Three motor leads lie along the top of each arm of a small quadcopter, under a spinning propeller. They need a cover against chafing and grass.

- The leads are 1 mm thick and lie side by side, 1.1 mm apart, their centres 1.2 mm above the arm.
- The arm is flat and 7 mm wide.
- Measured from the motor's axis, the free stretch runs from 9 to 42 mm along the arm.
- The propeller passes more than 9 mm above the arm.
- The leads should stay visible, so that damage can be spotted.
- It must slide along the leads during assembly.
- 8,000 a year, at the lowest cost.

A plain length of clear polycarbonate tube does all of this, and its even section means no mould for the piece: it is sawn from extruded stock and tumbled to take off the burrs.

Three leads at 1.1 mm spacing are 3.2 mm wide and 1 mm high. The inside is 4.1 x 1.2 mm, so they slide through easily and still lie flat. With 0.6 mm walls the outside is 5.3 x 2.4 mm, which stays within the 7 mm arm and far below the propeller. The corners are rounded 0.8 mm. The flat underside gives tape a good hold on the arm.

At 20 mm it covers more than half of the free stretch and leaves the leads room to bend at both ends.

The model, in CadQuery:

```python
"""Wire guard. x runs along the arm; the origin is the middle of the tube, 26.7 mm from the motor's axis and 1.2 mm above the arm."""

import cadquery as cq

WIRE_GUARD_W = 5.3
WIRE_GUARD_H = 2.4
WIRE_GUARD_L = 20
WIRE_GUARD_WALL = 0.6
WIRE_GUARD_R = 0.8

bore = (
    cq.Workplane("XY")
    .box(WIRE_GUARD_L, WIRE_GUARD_W - 2 * WIRE_GUARD_WALL, WIRE_GUARD_H - 2 * WIRE_GUARD_WALL)
    .edges("|X")
    .fillet(WIRE_GUARD_R - WIRE_GUARD_WALL)
)

guard = (
    cq.Workplane("XY")
    .box(WIRE_GUARD_L, WIRE_GUARD_W, WIRE_GUARD_H)
    .edges("|X")
    .fillet(WIRE_GUARD_R)
    .cut(bore)
)

result = guard
```
